- Keeps the inner rings of two preloaded angular-contact bearings apart on a robot's tool shaft.
- Datum: the housing's underside. The bearings' facing sides lie at 15 and 24.
- Shaft 17 mm. Inner rings are 21.2 across; the outer rings' seals start at 21.7.
- A second spacer, with a 26 mm bore, stands still round this one and parts the outer rings.
- The bearings are matched for light preload, which must not change when both spacers are in.
- A locknut clamps the inner rings and this part together.
- It turns with the shaft, at one turn a second, under a 5 kg tool load. Dry air; 400 a year.

Preload depends on the difference between the two spacers, not on their exact length. This one is therefore turned to about 9 mm and then ground together with its mate, so both come out equal and the bearings keep the preload they were matched for. The two should stay together as a pair.

The bore is 17.1, loose enough to slide on the shaft. The outside is 21, just inside the inner rings' 21.2. That gives the rings nearly their full face to rest on and stays clear of the seals. It also leaves 2.5 mm all round to the standing spacer.

Free-cutting steel turns quickly from bar and grinds flat. Blackening adds almost nothing to the length.

The model, in build123d:

```python
"""R inner spacer. Its lower end is on z = 0 here, which lies 15 above the housing's underside."""

from build123d import *

STANDING = (Align.CENTER, Align.CENTER, Align.MIN)
R_BEARING = (17, 30, 7)  # 71903, angular contact
R_BEARINGS_AT = (8, 24)


def rod(d, z0, z1, mode=Mode.ADD):
    with Locations((0, 0, z0)):
        Cylinder(d / 2, z1 - z0, align=STANDING, mode=mode)


def sleeve(bore, outside, length, edge=0):
    with BuildPart() as part:
        rod(outside, 0, length)
        if edge:
            chamfer(part.edges().filter_by(GeomType.CIRCLE), edge)
        rod(bore, 0, length, Mode.SUBTRACT)
    return part.part


R_GAP = R_BEARINGS_AT[1] - R_BEARINGS_AT[0] - R_BEARING[2]  # both spacers are ground to this together, which keeps the pair's preload
R_INNER_SPACER = (R_BEARING[0] + 0.1, R_BEARING[0] + 4, R_GAP)

result = sleeve(*R_INNER_SPACER)
```
